- End piece of a robot's forearm: it carries a rubber ball that serves as the hand.
- Measured along the forearm from the rotating face of the last drive.
- It goes over a round hub, 53.96 mm across and 12 mm high, that stands on that face. The hub has four radial M4 threads, equally spaced, at 6.5 mm.
- The forearm behind it is 66 mm across, and the two should run on smoothly.
- The ball is 60 mm across with its middle at 71 mm. It has a flat 21 mm before the middle, and from there a blind hole 30.1 mm wide and 28.5 mm deep. It is bonded on.
- The drive turns it with up to 32 N m, and 3 kg may hang on the ball.
- Bare hands and test objects touch it. 100 a year.

All its neighbours are round and on one axis, so I turn it from 6061 bar and add only four screw holes.

The rear socket has a 54 mm bore, 12 mm deep, and slides over the hub. Its wall is 6 mm thick, enough to sink the heads of the radial M4 screws. From the forearm's 66 mm the outside narrows in blended curves to 45 mm at the ball's flat. Inside, a cone follows it to save weight, and a 4 mm shoulder backs the ball. The ball's flat is only 42.8 mm across, so the shoulder's outer edge stands 1.1 mm beyond it, where bare hands reach it. Left sharp it could cut them, so I round it by 0.5 mm. That leaves the shoulder flat out to 44.1 mm across, and the ball's flat still bears fully.

A stub of 30 mm outside and 22 mm bore reaches 28 mm into the ball. At full torque its surface carries 32 / 0.015 = 2.1 kN. Over 27 mm of bonded length that is about 0.8 MPa of shear, so the stub uses nearly the full depth of the hole.

CAD program (FreeCAD, mm):

```python
"""Wrist."""

import math

import FreeCAD as App
import Part
from FreeCAD import Vector

FOREARM = 210  # to the middle of the ball
CLEARANCE = {2: 2.4, 2.5: 2.9, 3: 3.4, 4: 4.5, 5: 5.5, 6: 6.6}  # ISO 273 medium
SUNK_HEAD = 2.24  # ISO 10642, times the thread
LEAD = 0.5  # lead-in chamfers
OUTPUT = 5  # the output face
ARM_D = 66
ELBOW_NECK = 62
HUB = (54, 12, 4, 6.5)  # diameter, height, web, height of its screws
ARM_CAN = 72  # behind the housing face
BALL_SEAT = (21, 30, 28)  # its flat below the middle; diameter and length of the stub
ORIGIN = Vector(0, 0, 0)


def radial(shape, d, z):
    """Four places round a tube, facing out."""
    first = shape.translated(Vector(d / 2, 0, z))
    return [first.rotated(ORIGIN, Vector(0, 0, 1), 45 + k * 90) for k in range(4)]


def turned(*points):
    """Revolves the outline (radius, z) about z; a third number rounds that corner."""
    return outline(*points).revolve(ORIGIN, Vector(0, 0, 1), 360)


def outline(*points):
    """A polygon in the XZ plane; a third number rounds that corner."""
    corners = [Vector(p[0], 0, p[1]) for p in points]
    ends, arcs = [], []  # where each corner begins and ends
    for i, p in enumerate(points):
        corner = corners[i]
        if len(p) < 3:
            ends.append((corner, corner))
            continue
        r = p[2]
        back = (corners[i - 1] - corner).normalize()
        ahead = (corners[(i + 1) % len(corners)] - corner).normalize()
        half = back.getAngle(ahead) / 2
        start = corner + back * (r / math.tan(half))
        end = corner + ahead * (r / math.tan(half))
        middle = corner + (back + ahead).normalize() * (r / math.sin(half) - r)
        ends.append((start, end))
        arcs.append((i, Part.Arc(start, middle, end).toShape()))
    arcs = dict(arcs)
    edges = []
    for i in range(len(ends)):
        if i in arcs:
            edges.append(arcs[i])
        edges.append(Part.LineSegment(ends[i][1], ends[(i + 1) % len(ends)][0]).toShape())
    return Part.Face(Part.Wire(edges))


def countersunk(m, depth, height):
    """Clearance hole along x for a countersunk screw whose head lies level with the origin, and room above it."""
    head, hole = SUNK_HEAD * m / 2, CLEARANCE[m] / 2
    section = outline(
        (-depth, 0), (-depth, hole), (hole - head, hole), (0, head), (height, head), (height, 0),
    )
    return section.revolve(ORIGIN, Vector(1, 0, 0), 360)


WRIST = FOREARM - ELBOW_NECK - OUTPUT - ARM_CAN  # from the forearm's output to the ball's middle

r, bore, (flat, stub, length) = ARM_D / 2, HUB[0] / 2, BALL_SEAT
seat = WRIST - flat
wrist = turned(
    (bore, LEAD), (bore + LEAD, 0), (r - LEAD, 0), (r, LEAD), (r, 10, 8), (26, 25, 30), (22.5, seat, 0.5),  # bare hands reach this edge
    (stub / 2, seat), (stub / 2, seat + length - 1), (stub / 2 - 1, seat + length), (11, seat + length), (11, seat - 4),
    (19, seat - 4), (bore - 2, HUB[1]), (bore, HUB[1]),
)
for screw in radial(countersunk(4, 7, 1), ARM_D - 0.6, HUB[3]):
    wrist = wrist.cut(screw)

result = wrist
Part.show(result)
```
